- Belts and cables lie in the hollow first link of a wafer robot's arm. This part closes the link's top, so that their dust stays inside.
- Datum: the shoulder's axis and the link's top; the elbow is at x = 350 mm.
- A recess 5 mm deep runs from a 67.5 mm radius about the shoulder to x = 296 mm, stays 58.5 mm away from the elbow's axis, and is 147 mm wide at x = 275 mm. A foam gasket in it is squeezed to 1 mm, where metal stops take over.
- M4 threads at x -29, y ±45 mm, and at x 77, 168 and 259, y ±53 mm.
- The elbow's reducer is already in place when this part is lowered on. Its flange, 115 mm across, lies 1 mm above the link's top.
- The second link sweeps 3 mm above.
- A zeroing jig needs an M4 thread at x 222, y -56 mm.
- 200 are needed each year.

The recess is 5 mm deep and the gasket keeps 1 mm of it, so a 4 mm plate ends flush with the link. It is laser cut from 6061, with its edges broken, and painted.

- It is 363 mm long and up to 146.6 mm wide, 0.2 mm clear of the recess all round.
- The elbow end is hollowed to a radius of 58.7 mm about the elbow. The reducer's flange has a radius of 57.5 mm, so the lid passes it with 1.2 mm to spare. A straight end at x = 295.8 mm would come within 54.2 mm of the axis and catch under the flange.
- Eight M4 screws press the gasket evenly along both sides. They are countersunk, because the second link passes only 3 mm above.
- The jig's M4 thread goes through the full 4 mm, almost six turns. That is enough for a locating screw, so the plate needs no boss. The thread opens into the link, so an M4 x 6 button screw closes it against dust whenever the jig is off. The screw's head is 2.2 mm high and stays 0.8 mm below the second link.

The part in build123d (millimetres):

```python
"""Link 1 lid."""

from dataclasses import dataclass
from math import asin, atan2, cos, hypot, pi, sin
from build123d import *

LINK_L = 350
LINK1_H, LINK1_R, LINK1_KNEE = 64, (70, 66), (275, 76)  # radii at root and tip; KNEE: where the taper begins
LID_T = 4
LID_RIM = 2.5
LID_END = 296
LINK_WALL = 6
POCKET_R = 8.5
RING_SEAT = 8
METRIC = {2: (0.4, 2.4, 4.4, 3.8, None, 1.5), 2.5: (0.45, 2.9, 5.5, 4.5, None, 2), 3: (0.5, 3.4, 6, 5.5, (5.7, 1.65), 2.5), 4: (0.7, 4.5, 8, 7, (7.6, 2.2), 3),
          5: (0.8, 5.5, 10, 8.5, (9.5, 2.75), 4), 6: (1, 6.6, 11, 10, (10.5, 3.3), 5), 8: (1.25, 9, 15, 13, (14, 4.4), 6)}
Z = Vector(0, 0, 1)
CUT = Mode.SUBTRACT
KEEP = Mode.INTERSECT
SIDES = (-1, 1)


@dataclass
class Screws:
    """Like screws that enter at points along way; heads lie sink deep, and the thread begins grip behind the entry."""
    kind: str
    d: float
    length: float
    way: Vector
    points: list
    grip: float = 0
    sink: float = 0

    @property
    def name(self):
        return "Jack post" if self.kind == "Jack" else f"{self.kind} screw M{self.d}x{self.length}"

    def entries(self, at=Pos()):
        return [at * Plane(point, z_dir=-self.way).location for point in self.points]


@dataclass(frozen=True)
class Reducer:
    """A hollow strain wave unit of the hat type: the flanged housing holds the flexspline, and the output is the circular spline.
    Seat of the flange on z = 0; the output points up, and enters its link at out_z."""
    flange: float
    flange_t: float
    pcd: float
    screw: float
    body: float
    depth: float
    out_z: float
    out_d: float
    out_pcd: float
    out_count: int
    in_z: float
    in_d: float
    in_pcd: float
    shaft: float
    bore: float

    @property
    def pulley(self):
        return Pos(0, 0, self.in_z - RING_SEAT)


def pairs(places, z):
    """Places on both sides of y = 0."""
    return sorted({(x, side * y, z) for x, y in places for side in SIDES})


SIZE_25 = Reducer(115, 9, 102, 4, 90, 27.5, 21, 76, 57, 12, -33.5, 42, 35.5, 35, 29)
LID1_SCREWS = Screws("Countersunk", 4, 10, -Z, pairs([(-29, 45), (77, 53), (168, 53), (259, 53)], LINK1_H), LID_T)
LID1_PLUG = Screws("Button", 4, 6, -Z, [(222, -56, LINK1_H)])  # closes the thread for a zeroing jig


def prism(sketch, span, mode=Mode.ADD, plane=Plane.XY):
    extrude(plane.offset(min(span)) * sketch, amount=max(span) - min(span), dir=plane.z_dir, mode=mode)


def drill(profile, places):
    """Holes of one profile (radius, depth) at places."""
    points = [(0, 0, -profile[0][1]), *((r, 0, -depth) for r, depth in profile), (0, 0, -profile[-1][1])]
    tool = Solid.revolve(Face(Wire.make_polygon(points)), 360, Axis.Z)
    add([tool.moved(place) for place in places], mode=CUT)


def clear(screws, *places):
    """Clearance holes, with their counterbores or countersinks."""
    r, bore, head = METRIC[screws.d][1] / 2, METRIC[screws.d][2] / 2, 1.12 * screws.d + screws.sink
    mouth = [(head, 0), (r, head - r)] if screws.kind == "Countersunk" else [(bore, 0), (bore, screws.sink), (r, screws.sink)] if screws.sink else [(r, 0)]
    drill([*mouth, (r, screws.grip)], [entry for at in places or [Pos()] for entry in screws.entries(at)])


def tap(screws, *places, through=0):
    """Tapped holes: through a wall of that thickness, or blind, the thread past the screw's tip and the core hole past the thread."""
    r, pitch = screws.d / 2, METRIC[screws.d][0]
    end = screws.sink + screws.length + 1.5 * pitch
    bottom = [(r, screws.grip + through)] if through else [(r, end), (r - pitch / 2, end), (r - pitch / 2, end + 2 * pitch)]
    drill([(r, screws.grip), *bottom], [entry for at in places or [Pos()] for entry in screws.entries(at)])


def tangent(centre, radius, point, way):
    """Where a line from a point on +y touches a circle about (centre, 0); way is 1 if the point lies ahead of it."""
    angle = atan2(point[1], point[0] - centre) + way * (pi / 2 - asin(radius / hypot(point[0] - centre, point[1])))
    return centre + radius * cos(angle), radius * sin(angle)


def link_outline(length, radii, knee=None, inset=0, span=None):
    """Two round ends joined by straight sides that bend at the knee; span keeps only that stretch."""
    root, tip = radii[0] - inset, radii[1] - inset
    knee = knee and (knee[0], knee[1] - inset)
    side = [tangent(0, root, knee, 1), knee, tangent(length, tip, knee, -1)] if knee else [(0, root), (length, tip)]
    with BuildSketch() as outline:
        with BuildLine():
            Polyline(*side)
            Polyline(*((x, -y) for x, y in side))
            for (x, y), end in ((side[0], -root), (side[-1], length + tip)):
                ThreePointArc((x, y), (end, 0), (x, -y))
        make_face()
        if span:
            with Locations((sum(span) / 2, 0)):
                Rectangle(span[1] - span[0], 4 * root, mode=KEEP)
            fillet([v for v in outline.vertices() if round(v.X, 3) in span], POCKET_R if inset >= LINK_WALL else 4)
    return outline.sketch


def round_the_joint(shape, span):
    """A lid's end goes round the flange of the next joint"""
    with BuildSketch() as outline:
        add(shape)
        if span and LID_END - LINK_WALL < span[1] < LINK_L:
            with Locations((LINK_L, 0)):
                Circle(SIZE_25.flange / 2 + 1 + LID_END - span[1], mode=CUT)
            fillet(outline.vertices().sort_by_distance((LINK_L, 0, 0))[:2], 20)
    return outline.sketch


def link1_outline(inset=0, span=None):
    return round_the_joint(link_outline(LINK_L, LINK1_R, LINK1_KNEE, inset, span), span)


def flat_cover(outline, t, screws):
    """A plate with countersunk screws, its outer face on z = 0."""
    with BuildPart() as cover:
        prism(outline, (0, t * screws.way.Z))
        clear(screws, Pos(0, 0, -screws.points[0][2]))
    return cover.part


with BuildPart() as lid:
    add(flat_cover(link1_outline(LID_RIM + 0.2, (-100, LID_END - 0.2)), LID_T, LID1_SCREWS))
    tap(LID1_PLUG, Pos(0, 0, -LINK1_H), through=LID_T)

result = lid.part
```
